- Upper cross-member of a wafer frame cassette: it spaces the two side plates and carries both folding handles.
- Plates: inner faces 204 mm apart. Each has two M2 clearance holes, 40.75 mm either side of mid-length and 3.5 mm below the plates' top edge. Screws reach 5.2 mm past the inner face.
- Handles: 72.5 mm wide, 6 mm thick, each turning on a 2.4 × 82.5 mm rod. Rod axes lie lengthwise, 15.5 mm either side of the centreline and 3.25 mm below the top edge.
- Folded handles lie flat, pointing outward, and nothing may rise above the top edge, where the next cassette stands.
- The highest frame slot ends 14.8 mm below the top edge.
- Each rod is pulled upward with 78 N. Rods must come out for service.
- Washed in deionised water. 6,000 a year.

Folded handles must disappear below the top edge, so the section is a trough: a 2 mm floor between two 4.5 mm flanges, 8.5 mm high and 86 mm wide. It is constant along its length, which suits an extrusion in 6063, anodised. The ends are milled to 204 mm, because this length sets the spacing of the plates.

The plates hang 86.5 mm outboard of the rods: 78 × 86.5 = 6,750 N·mm. At the rod holes the section modulus is about 120 mm³, so the stress is near 55 MPa.

The flanges are thick enough for an M2 thread in each end, tapped 7 mm deep. For the rods, a 2.5 mm drill goes through the rear flange and 3 mm into the front one, leaving 1.5 mm as an end stop. That hole is M3 tapping size, so a removable set screw in the rear flange traps each rod. The plates close the trough's ends, so rinse water must be tipped out.

The part in CadQuery (millimetres):

```python
"""Top channel. The underside lies at z = 0 and the top edge, level with the plates', at z = 8.5. The front is toward -x."""

import cadquery as cq

WIDTH = 222
DIE_R = 0.4  # corners of the extruded sections
PLATE_T = 9
INSIDE = WIDTH - 2 * PLATE_T
CHANNEL_W, CHANNEL_H, FLANGE_T, FLOOR_T = 86, 8.5, 4.5, 2
FLANGE_X = [side * (CHANNEL_W - FLANGE_T) / 2 for side in (-1, 1)]
FLANGE_SCREW_Z = 5
SCREW_D = 2
SCREW_CORE = 1.6
THREAD_DEPTH = 7
CORE_DEPTH = 8.5
HANDLE_T = 6
EYE_GAP = 0.25
ROD_HOLE = 2.5
ROD_Y = 15.5
ROD_Z = FLOOR_T + EYE_GAP + HANDLE_T / 2
SET_D = 3
SET_THREAD = 2.75
ROD_SEAT = 3
RODS = [(y, ROD_Z) for y in (-ROD_Y, ROD_Y)]
FLANGE = [(CHANNEL_W / 2, 0), (CHANNEL_W / 2, CHANNEL_H), (CHANNEL_W / 2 - FLANGE_T, CHANNEL_H), (CHANNEL_W / 2 - FLANGE_T, FLOOR_T)]
CHANNEL_SECTION = FLANGE + [(-x, z) for x, z in reversed(FLANGE)]

channel = (
    cq.Workplane("XZ")
    .polyline(CHANNEL_SECTION)
    .close()
    .extrude(INSIDE / 2, both=True)
    .edges("|Y")
    .fillet(DIE_R)
)

for end in ("<Y", ">Y"):
    channel = (
        channel.faces(end)
        .workplane(origin=(0, 0, 0))
        .pushPoints([(x, FLANGE_SCREW_Z) for x in FLANGE_X])
        .cboreHole(SCREW_CORE, SCREW_D, THREAD_DEPTH, CORE_DEPTH)
    )

channel = (
    channel.copyWorkplane(cq.Workplane("YZ", origin=(CHANNEL_W / 2, 0, 0)))
    .pushPoints(RODS)
    .cboreHole(ROD_HOLE, SET_D, SET_THREAD, FLANGE_T)
    .copyWorkplane(cq.Workplane("YZ", origin=(FLANGE_T - CHANNEL_W / 2, 0, 0)))
    .pushPoints(RODS)
    .hole(ROD_HOLE, ROD_SEAT)
)

result = channel
```
